Each wheel of a small indoor robot hangs on a swinging arm; 800 arms are needed a year.

Datum: pivot axis at y = 0, z = 0, y toward the wheel, x = 0 in the arm's middle; mm.

- Pivot: 12 mm pin between two faces 44 apart. Two pressed-in flanged bushes, 16 outside, 14 long, flange 2.6.
- Axle: 18 mm shank along x at y 160, z 0, with a flat 7.5 below its axis. It must not turn, and must come off downward. A steel clamp plate, 38 x 50, holds it from below with four M6 screws on 22 x 30.
- Damper: eye 14 wide at y 125, z 30, on a 6 mm shoulder screw with a 30 mm shoulder.
- Swing: 3 degrees down, 8 up.
- Worst load: 633 N upward at the wheel, whose middle is 92 outside the arm's.

The wheel's overhang rules this arm: 633 N x 92 mm twists it with 58 N m. I mill it from 6061-T6, with profile and bores cut from one side so that the pivot and axle bores stay parallel.

It is 38 mm wide. With both flanges that makes 43.2 mm, 0.8 less than the gap, and it sets the bushes as far apart as the room allows.

The axle lies in a half-round seat that is open below. The sole is 7.2 mm under the axis and the axle's flat 7.5, so the clamp plate bears on the flat and keeps the axle from turning.

Two cheeks, 7.8 mm thick and 30 over both, take the damper's eye in a 14.4 mm slot.

Four 17 mm holes lighten the arm. Beside the last one, 7 and 4.6 mm of metal remain. Taken as two loose strips, they see about 80 MPa in shear.

CAD program (build123d, mm):

```python
"""Arm."""

from build123d import *

SHANK_D = 18
SHANK_FLAT = 7.5
ARM_L = 160
ARM_W = 38
ARM_BOSS_R = 15
ARM_TOP = 19
ARM_SOLE = 0.3 - SHANK_FLAT
EYE_Y, EYE_Z, EYE_W, EYE_R, EYE_BORE, CLEVIS_W = 125, 30, 14, 9, 6.1, 30
BUSH_D = 16
CLAMP_L = 50
CLAMP_PITCH = (22, 30)
SHEET = 2
SIDES = (-1, 1)
CUT = Mode.SUBTRACT


def grid(dx, dy, at=(0, 0)):
    return [(at[0] + i * dx / 2, at[1] + j * dy / 2) for i in SIDES for j in SIDES]


def facing(at, way, x=None):
    """A place whose z points along way."""
    return Location(Plane(origin=at, z_dir=way, x_dir=x))


def block(xs, ys, zs, mode=Mode.ADD):
    with Locations([tuple(sum(span) / 2 for span in (xs, ys, zs))]):
        Box(*(abs(b - a) for a, b in (xs, ys, zs)), mode=mode)


def pierce(plane, points, d, reach=SHEET + 1):
    """Holes square to a plane, reach deep to both sides of it."""
    with Locations(plane), Locations(*points):
        Cylinder(d / 2, 2 * reach, mode=CUT)


def outline(*points, r=0):
    """A polygon with its corners rounded by r, or by the third number of a point."""
    with BuildSketch() as sketch:
        Polygon(*(p[:2] for p in points), align=None)
        for p in points:
            if radius := p[2] if len(p) > 2 else r:
                fillet(sketch.vertices().sort_by_distance((*p[:2], 0))[0], radius)
    return sketch.sketch


def arm_profile():
    """Side view of a suspension arm, from its pivot to the axle."""
    tip, heel = ARM_L + CLAMP_L / 2, ARM_L - CLAMP_L / 2
    return outline((-ARM_BOSS_R, -ARM_BOSS_R, ARM_BOSS_R - 0.5), (20, -ARM_BOSS_R, 20), (heel - 10, ARM_SOLE, 20), (tip, ARM_SOLE), (tip, ARM_TOP, 5),
                   (EYE_Y + EYE_R + 2, ARM_TOP, 9), (EYE_Y + EYE_R, EYE_Z + EYE_R, EYE_R - 1), (EYE_Y - EYE_R + 2, EYE_Z + EYE_R, EYE_R - 1),
                   (EYE_Y - 25, ARM_TOP, 12), (-ARM_BOSS_R, ARM_TOP, ARM_BOSS_R))


ARM_HOLE_D, ARM_HOLES = 17, [(y, 3.5) for y in (26, 48, 70, 92)]  # lightening holes
CLAMP_HOLES = grid(*CLAMP_PITCH, (0, ARM_L))

with BuildPart() as arm:
    extrude(Plane.YZ * arm_profile(), amount=ARM_W / 2, both=True)
    pierce(Plane.YZ, ARM_HOLES, ARM_HOLE_D, ARM_W)
    pierce(Plane.YZ, [(ARM_L, 0)], SHANK_D, ARM_W)
    block((-ARM_W, ARM_W), (ARM_L - SHANK_D / 2, ARM_L + SHANK_D / 2), (-SHANK_D, 0), CUT)
    for xs in ((-ARM_W, -CLEVIS_W / 2), (-EYE_W / 2 - 0.2, EYE_W / 2 + 0.2), (CLEVIS_W / 2, ARM_W)):
        block(xs, (0, ARM_L), (ARM_TOP, ARM_L), CUT)
    for side in SIDES:
        with Locations(facing((side * ARM_W / 2, 0, 0), (side, 0, 0))):
            CounterSinkHole(BUSH_D / 2, BUSH_D / 2 + 0.5, ARM_W, 90)
    pierce(Plane.YZ, [(EYE_Y, EYE_Z)], EYE_BORE, ARM_W)
    pierce(Plane.XY, CLAMP_HOLES, 6, ARM_TOP + 1)

result = arm.part
```
